In a trolley's coin lock, two opposed levers hold a key until a euro is pushed in. Both are the same piece, one turned over; 100,000 a year.

Datum: the lever's 3 mm pivot pin, x toward the key slot. The key's centre line runs 10.3 mm to one side. The key is 12 mm wide and 3 mm thick. Its notches narrow it to 6.6 mm from 25.4 to 30.5 mm ahead, and their loaded shoulders are undercut by 12.5°.

A drawer stops with the coin's rear edge 27.5 mm behind the pin. A 23.25 mm coin must free the key, and a 22.25 mm coin must not. With the key out, the lever stands turned outward by 5°. It must then lock the drawer, whose side rail lies 3.7 mm beyond the pin, with a notch from 10.2 to 18 mm ahead. A 3.6 mm spring pushes backward on the lever, 7.8 mm from the pin toward the key.

A tug puts 250 N on each lever. The room is 4.4 mm high and gets damp.

Everything happens in one plane, so the lever is a flat outline 4 mm thick, pressed from stainless powder and sintered. That suits the quantity and the damp.

The coin pad stands 5.45 mm behind the pin. A euro's front edge comes to 4.25 mm and pushes it 1.2 mm. The pad is 9.4 mm from the pin and the hook's face about 26 mm, so the hook swings out 3.3 mm and clears the key. The smaller coin moves the pad only 0.2 mm, and the hook stays in.

The hook's face is raked by 13°. A square face would let the pull turn the lever open, because the pin lies outside the key's edge. With the rake, the force runs almost through the pin and slightly inward. At 250 N the 4 x 4 mm neck sees about 100 MPa.

On the outer side a tooth enters the drawer's notch by 1 mm at 5°. Its face leans 15°, so that it draws out freely. The 3.12 mm bore turns on the pin.

The part in CadQuery (millimetres):

```python
"""Lock lever. The coin turns it by its pad: the hook leaves the key, and the tooth enters the drawer's notch"""

from math import cos, radians, tan
import cadquery as cq

WORKS_T = 4
PLAY = 0.2
PRONG_Y = (14, 18.4)
PIVOT = (3.5, 10.3)
PIVOT_D = 3
TOOTH, TOOTH_HIGH, TOOTH_LEAN = (20, PRONG_Y[0] - 2 * PLAY), 1.9, 15  # its face leans, so that it draws freely out of the notch
PAD_X, SEAT_X, LEVER_STOP = -1.95, 1.5, 7.5  # the pads stand where only a coin of 22.9 or more frees the key
LEVER = [(PAD_X, 0.9, 0.4), (SEAT_X, 0.9, 0.4), (SEAT_X, 4.8, 0.4), (6.5, LEVER_STOP, 2), (22.3, LEVER_STOP, 0.3), (23.5, 6.3, 0.5), (30.2, 6.3, 0.3), (29.6, 3.7, 0.3), (32, 3.7, 0.5),
         (34, 6.8, 1), (34, 9.5, 1), (TOOTH[0] + TOOTH_HIGH * tan(radians(TOOTH_LEAN)), TOOTH[1] - TOOTH_HIGH, 0.3), (*TOOTH, 0.3), (15.5, TOOTH[1], 0.5), (14, 12, 1), (6, TOOTH[1], 4), (0.1, TOOTH[1], 3.3),
         (0.1, 8, 3), (PAD_X, 3.5, 2)]  # as it lies on a key: coin pad, spring seat, hook, tooth, hub


def outline(corners):
    """Closed outline of straights and tangent arcs through corners (x, y, radius)."""
    points = [cq.Vector(x, y, 0) for x, y, _ in corners]
    sketch = cq.Workplane("XY")
    for i, (p, (_, _, r)) in enumerate(zip(points, corners)):
        before = (p - points[i - 1]).normalized()
        after = (points[(i + 1) % len(points)] - p).normalized()
        half = before.getAngle(after) / 2
        reach = r * tan(half)
        a, b = p - before * reach, p + after * reach
        middle = p + (after - before).normalized() * (r / cos(half) - r)
        sketch = sketch.lineTo(a.x, a.y) if i else sketch.moveTo(a.x, a.y)
        sketch = sketch.threePointArc((middle.x, middle.y), (b.x, b.y))
    return sketch.close()


lever = (
    outline([(x - PIVOT[0], y - PIVOT[1], r) for x, y, r in LEVER])
    .moveTo(0, 0)
    .circle(PIVOT_D / 2 + 0.06)
    .extrude(WORKS_T / 2, both=True)
)

result = lever
```
